Two parallel leg plates, 18 mm thick with inner faces 280 mm apart, carry a robot's torso. One is bolted to the drives at both ends; the other only rides on bearings and could slide off sideways. Design the piece that joins them, 42 mm behind the line between the two pivots and midway along their 210 mm spacing. The plates may be recessed by 3 mm. As the legs swing, it passes a fixed hood of 95 mm radius round the lower pivot. On a 20 degree side slope the 87 kg above push the legs sideways with about 290 N. It works outdoors; 50 a year.

The bearings hold the second leg in height and fore and aft, but nothing else keeps it from sliding off them, so the tie must fix the spacing of the plates. A bright 6061-T6 bar of 26 mm does it with almost no machining: faced to 286 mm, chamfered, and tapped M10 at both ends.

Each end sits 3 mm deep in its plate. The recess, not the screw, then carries any load across the bar, and the faced ends set the 280 mm. The bar's centre is √(42² + 105²) = 113 mm from the lower pivot, so its surface passes the hood with 5 mm to spare. The threads are 26 mm deep, which leaves room beyond the screw. The side push of 290 N is small for an M10.

The model, in build123d:

```python
"""Leg tie."""

from build123d import *

LEAD = 0.5  # lead-in chamfers
THREAD_DEPTH = {3: 9, 4: 12, 5: 14, 6: 17, 8: 22, 10: 26}
X, Y, Z = Vector(1, 0, 0), Vector(0, 1, 0), Vector(0, 0, 1)
SIDES = (1, -1)
CUT = Mode.SUBTRACT


def outline(plane, points):
    """A closed sketch through (u, v) corners; (u, v, r) is a rounded one."""
    with BuildSketch() as sketch:
        Polygon(*[p[:2] for p in points], align=None)
        for u, v, r in (p for p in points if len(p) > 2 and p[2]):
            fillet(sketch.vertices().sort_by_distance((u, v, 0))[0], r)
    return plane * sketch.sketch


def spun(points, axis=Axis.Z, mode=Mode.ADD):
    """Revolves (radius, place along the axis) corners."""
    way = axis.direction
    across = X if abs(way.X) < 0.5 else Y
    revolve(outline(Plane(axis.position, across, across.cross(way)), points), axis, mode=mode)


def bosses(spots, way, d, length, mode=Mode.ADD):
    with Locations(*[Plane(Vector(p), z_dir=way).location for p in spots]):
        Cylinder(d / 2, length, align=(Align.CENTER, Align.CENTER, Align.MIN), mode=mode)


def holes(spots, way, d, depth):
    bosses(spots, way, d, depth, CUT)


def tapped(spots, way, size, depth=None):
    holes(spots, way, size, depth or THREAD_DEPTH[size])


LEG_X = 140
TIE_D = 26

half = LEG_X + 3
with BuildPart() as part:
    spun([(0, -half), (TIE_D / 2 - LEAD, -half), (TIE_D / 2, LEAD - half), (TIE_D / 2, half - LEAD), (TIE_D / 2 - LEAD, half), (0, half)])
    for s in SIDES:
        tapped([(0, 0, s * half)], -Z * s, 10)

result = part.part
```
